A sensing head on a toy drone's roof looks for walls with four infrared lamps. This part is the lower half of its housing. Origin: centre of the head, on top of the plate that carries it; the nose is toward -y.

- Carrier plate: flat, 27 x 36.6 mm, with an opening of 11 x 27.5 mm for the plug, from y -13.2 to 14.3.
- Circuit board: 19 x 28.6 x 0.8 mm, to lie 1.1 mm above the plate. Solder tails and a plug hang below it, within x ±5.1 and y -6 to 14.1.
- Screws of 1.4 mm come up through plate and board at (7.2, -10.7) and (-7.2, 8.2), and bite in bosses of the upper half that stand on the board.
- Lamps: 5 mm across, axes at height 5.5. Two point sideways at y 2, with tips at x ±14.5; one points forward to y -15.5, one back to y 16.9.
- The upper half meets this one at height 5.5. It is 21.6 x 31.2 mm, with a bulge to x ±13.9 round each side lamp.
- Stray light between the lamps and outside must be kept low.
- Quantity: 200,000 a year.

The joint at height 5.5 runs through the middle of all four lamps. Each half of the housing can then have open half-round seats, and the lamps drop in with the board already soldered. Here the seats are 5.1 mm wide for 5 mm lamps.

It is a shallow tray, moulded in black ABS so that little light passes its 1.1 mm walls. The outline follows the upper half, including the bulges that carry the side lamps. Inside, it leaves about 0.15 mm round the board.

The floor is 1.1 mm thick, which puts the board at its required height. A window of 11 x 27.5 mm lets the solder tails and the plug through, and the board rests on the floor left beside it. Two 1.6 mm holes pass the screws, so the tray is clamped between plate and board and needs no fastening of its own.

At the foot a flange widens it to 25.8 mm, for a broader stand on the plate. The walls lean by 0.6° for the mould.

The model, in CadQuery:

```python
"""Head base, in the drone's coordinates: the brief's origin lies at (0, -14.8, 45.2)."""

import math
import cadquery as cq

CASE_WALL = 1.1
RIB_DRAFT = 0.6
SMALL_CLEAR = 1.6
HEAD_Y = -14.8
SEAT_TOP = 45.2
HEAD_W, HEAD_L, HEAD_FLANGE = 21.6, 31.2, 25.8
HEAD_SEAM = 50.7
EYE_Y = -12.8
BULGE_X = 13.9
BULGE_HALF = 3.8
BULGE_FOOT = 6.8
EMITTER_D = 5
EMITTER_L = 8.6
EMITTERS = [(5.9, EYE_Y, 0), (0, -6.5, 90), (-5.9, EYE_Y, 180), (0, -21.7, 270)]  # flange and heading
SENSOR_BOARD_Z = SEAT_TOP + CASE_WALL
HEAD_SCREWS = [(7.2, -25.5), (-7.2, -6.6)]
HEAD_WINDOW = (11, -28, -0.5)  # width, from and to


def tan(angle):
    return math.tan(math.radians(angle))


def head_plan(z, inset=0.0):
    """The head's outline at height z, drawn in by inset."""
    r = max(0.4 - inset, 0.2)
    w, x = HEAD_W / 2 - inset, BULGE_X - inset
    y0, y1 = HEAD_Y - HEAD_L / 2 + inset, HEAD_Y + HEAD_L / 2 - inset
    slope = math.atan2(BULGE_X - HEAD_W / 2, BULGE_FOOT - BULGE_HALF)
    shift = inset * math.tan(slope / 2)
    foot, half = BULGE_FOOT - shift, BULGE_HALF - shift
    return (
        cq.Workplane("XY", origin=(0, 0, z))
        .moveTo(-w + r, y0)
        .lineTo(w - r, y0)
        .tangentArcPoint((w, y0 + r), relative=False)
        .lineTo(w, EYE_Y - foot)
        .lineTo(x, EYE_Y - half)
        .lineTo(x, EYE_Y + half)
        .lineTo(w, EYE_Y + foot)
        .lineTo(w, y1 - r)
        .tangentArcPoint((w - r, y1), relative=False)
        .lineTo(-w + r, y1)
        .tangentArcPoint((-w, y1 - r), relative=False)
        .lineTo(-w, EYE_Y + foot)
        .lineTo(-x, EYE_Y + half)
        .lineTo(-x, EYE_Y - half)
        .lineTo(-w, EYE_Y - foot)
        .lineTo(-w, y0 + r)
        .tangentArcPoint((-w + r, y0), relative=False)
        .close()
    )


def drafted_head(low_inset, high_inset):
    """The head's plan lofted from the sensor board up to the seam."""
    low = head_plan(SENSOR_BOARD_Z, low_inset).val()
    high = head_plan(HEAD_SEAM, high_inset).val()
    return cq.Workplane(obj=cq.Solid.makeLoft([low, high], True))


def plate(w, y0, y1, r):
    """A rounded plate as thick as the floor."""
    return (
        cq.Workplane("XY", origin=(0, (y0 + y1) / 2, SEAT_TOP))
        .rect(w, y1 - y0)
        .extrude(CASE_WALL)
        .edges("|Z")
        .fillet(r)
    )


draw_in = (HEAD_SEAM - SENSOR_BOARD_Z) * tan(RIB_DRAFT)
flange_l = HEAD_L + 0.2

base = (
    drafted_head(-draw_in, 0)
    .union(head_plan(SEAT_TOP, -0.1).extrude(CASE_WALL))
    .union(plate(HEAD_FLANGE, HEAD_Y - flange_l / 2, HEAD_Y + flange_l / 2, 0.3))
    .cut(drafted_head(CASE_WALL + draw_in, CASE_WALL))
)

# emitter seats
for x, y, heading in EMITTERS:
    seat = (
        cq.Workplane("YZ", origin=(2, 0, 0))
        .circle((EMITTER_D + 0.1) / 2)
        .extrude(EMITTER_L)
        .rotate((0, 0, 0), (0, 0, 1), heading)
        .translate((x, y, HEAD_SEAM))
    )
    base = base.cut(seat)

base = base.cut(plate(*HEAD_WINDOW, 1))

screw_holes = (
    cq.Workplane("XY", origin=(0, 0, SEAT_TOP))
    .pushPoints(HEAD_SCREWS)
    .circle(SMALL_CLEAR / 2)
    .extrude(CASE_WALL)
)
base = base.cut(screw_holes)

result = base
```
